- Keeps a worm gearbox's hollow shaft on the end of the lead screw that it drives.
- Datum: the outer end face of the hollow shaft.
- Hollow shaft: 28.8 mm outside, bore 18 mm with its mouth chamfered to 19.6 mm. A keyway reaches 11.8 mm from the axis.
- Lead screw: ends 2 mm inside the datum, with a central M6 thread for an M6 x 20 cap screw.
- Gearbox case: fixed; it ends 2 mm inside the datum.
- All but the case turn together, at about 137 rpm. The lead screw's thrust goes into its own bearings, so only the clamping of the M6 screw acts here.
- Indoors, near grease. 80 a year.

A standard M6 washer would drop into the 18 mm bore, so this one is made to span it. It is a flat ring, laser cut from 5 mm S235, tumbled and blackened.

- The outside is 26 mm. That covers the keyway, whose corners lie 12.2 mm from the axis, and stays within the hollow shaft's 28.8 mm.
- It rests on the shaft's end outside the 19.6 mm chamfer, a band 3.2 mm wide.
- The hole is 6.6 mm for the M6 screw. Because the lead screw ends 2 mm short, tightening presses on the hollow shaft and not on the lead screw's own end.
- With 5 mm taken up by the washer and 2 mm by that gap, an M6 x 20 screw still has 13 mm of thread.
- The thickness is set by a fully tightened screw. The 10 mm screw head presses inside the 19.6 mm chamfer, and 3 mm of S235 would dish at 2π x 235 x 3²/4 x (13 - 3.3) / (9.8 - 5) = 6,700 N. An M6 screw of class 8.8, tightened to its usual 10 N m, clamps with about 9,000 N, a third more. At 5 mm the washer carries 18,600 N, twice what the screw puts on it.

The model, in CadQuery:

```python
"""Screw washer."""

import cadquery as cq

CLEAR = {3: 3.2, 4: 4.5, 5: 5.5, 6: 6.6, 8: 9, 10: 11, 12: 13.5, 16: 17.5, 20: 22}  # clearance holes


def make_screw_washer():
    return cq.Workplane("XY").circle(26 / 2).circle(CLEAR[6] / 2).extrude(5)  # 3 would dish under the tightened screw


result = make_screw_washer()
```
